We need the first finger segment for a life-size robot hand, 40 a year, two to a hand. It links the knuckle to the next joint, 32 mm further on, and bends 90° at both.

Measure from the hinge lines. The next segment is 15 mm wide, 5.5 mm deep behind the hinge with a flat back, and 9.5 mm deep in front. The front faces of palm and next segment slope away from the hinges at 45°. The palm offers a round seat on the hinge line, 1.6 mm in radius and 11.4 mm long. Where each strand passes, 3 mm of that length is cut away from 0.6 mm behind the hinge line. The next segment brings a ridge of 1.5 mm radius, 11 mm long.

Two elastic strands, 2.2 mm thick when stretched, run through at 4 mm either side of the middle and 2.6 mm behind the hinges. They must slide, and pull 14 N together when the finger is straight, up to 17 N when it is bent. A 0.8 mm tendon runs 7 mm in front of the hinges and pulls up to 78 N. The finger must stop firmly when straight and at 90°.

With no pin in the joint, the segment's own shape has to be hinge and stop. Its root carries a ridge of 1.5 mm radius and 11 mm length, and its far end has the matching seat with 0.1 mm of play. Tendon and cord press the ridge with up to 78 + 17 = 95 N. The seats end at the slope in front, so 2.6 mm of the ridge's 3 mm bears, and the palm's cuts for the strands take away another 2 × 3 × 0.9 mm. On the 11 × 2.6 − 5.4 = 23 mm² left that is 4.1 MPa, still light for PLA.

Behind the hinges the end faces are square and butt together when the finger is straight. In front they slope at 45°, so two of them meet at 90°.

The cord runs in 3.4 mm holes, wide enough to slide, which leaves 0.9 mm of wall at the back. The tendon's hole is 2 mm, with 1.5 mm of wall in front.

The section is a D, 15 mm wide and deep. Its flat back lies on the printer's bed, so the layers run along the finger and the pull along it doesn't try to part them. In a bent finger the tendon also presses forward on the mouths of its hole, across the layers, with up to 78 × sin 45° = 55 N. Over 9 × 3 mm of wall that is 2 MPa, which printed PLA bears.

The model, in CadQuery:

```python
"""Proximal phalanx. z runs along it from the knuckle's hinge line, and the flat back is at +y."""

import math
import cadquery as cq

BACK, BACK_CHAMFER = 5.5, 1
ROCKER_R, ROCKER_W, ROCKER_PLAY, SIDE_PLAY = 1.5, 11, 0.1, 0.2  # a ridge along each crease turns in a seat and bears the tendon's pull
CORD_X, CORD_Y, CORD_HOLE = 4, 2.9, 3.4  # the cord runs free in these holes, from its knots to the tip
TENDON_HOLE, TENDON_INSET = 2, 2.5
FINGER_BEND = (90, 90, 80)
FINGER = (15, 9.5, (32, 27, 22), FINGER_BEND)


def tan(angle):
    return math.tan(math.radians(angle))


def prism(corners):
    """A polygon in y and z, drawn out along x."""
    return cq.Workplane("YZ").polyline(corners).close().extrude(width, both=True)


def across(r, w, z=0):
    return cq.Workplane("YZ", origin=(0, 0, z)).circle(r).extrude(w / 2, both=True)


sizes = FINGER
k = 0

width, front, lengths, bends = sizes
length, half = lengths[k], width / 2

segment = (
    cq.Workplane("XY")
    .moveTo(-half, half - front)
    .threePointArc((0, -front), (half, half - front))
    .lineTo(half, BACK)
    .lineTo(-half, BACK)
    .close()
    .extrude(length)
    .edges("|Z and >Y")
    .chamfer(BACK_CHAMFER)
)
cord_holes = (
    cq.Workplane("XY")
    .pushPoints([(-CORD_X, CORD_Y), (CORD_X, CORD_Y)])
    .circle(CORD_HOLE / 2)
    .extrude(length)
)
segment = segment.cut(cord_holes)

# root: half of the notch, and the rocker
segment = segment.cut(prism([(0, 0), (-15, 15 * tan(bends[k] / 2)), (-15, -1), (0, -1)]))
segment = segment.union(across(ROCKER_R, ROCKER_W))

tendon_hole = (
    cq.Workplane("XY")
    .center(0, TENDON_INSET - front)
    .circle(TENDON_HOLE / 2)
    .extrude(length)
)
segment = segment.cut(tendon_hole)

# end: half of the next notch, and the rocker's seat
segment = segment.cut(
    prism([(0, length), (0, length + 1), (-15, length + 1), (-15, length - 15 * tan(bends[k + 1] / 2))])
)
segment = segment.cut(across(ROCKER_R + ROCKER_PLAY, ROCKER_W + 2 * SIDE_PLAY, length))

result = segment
```
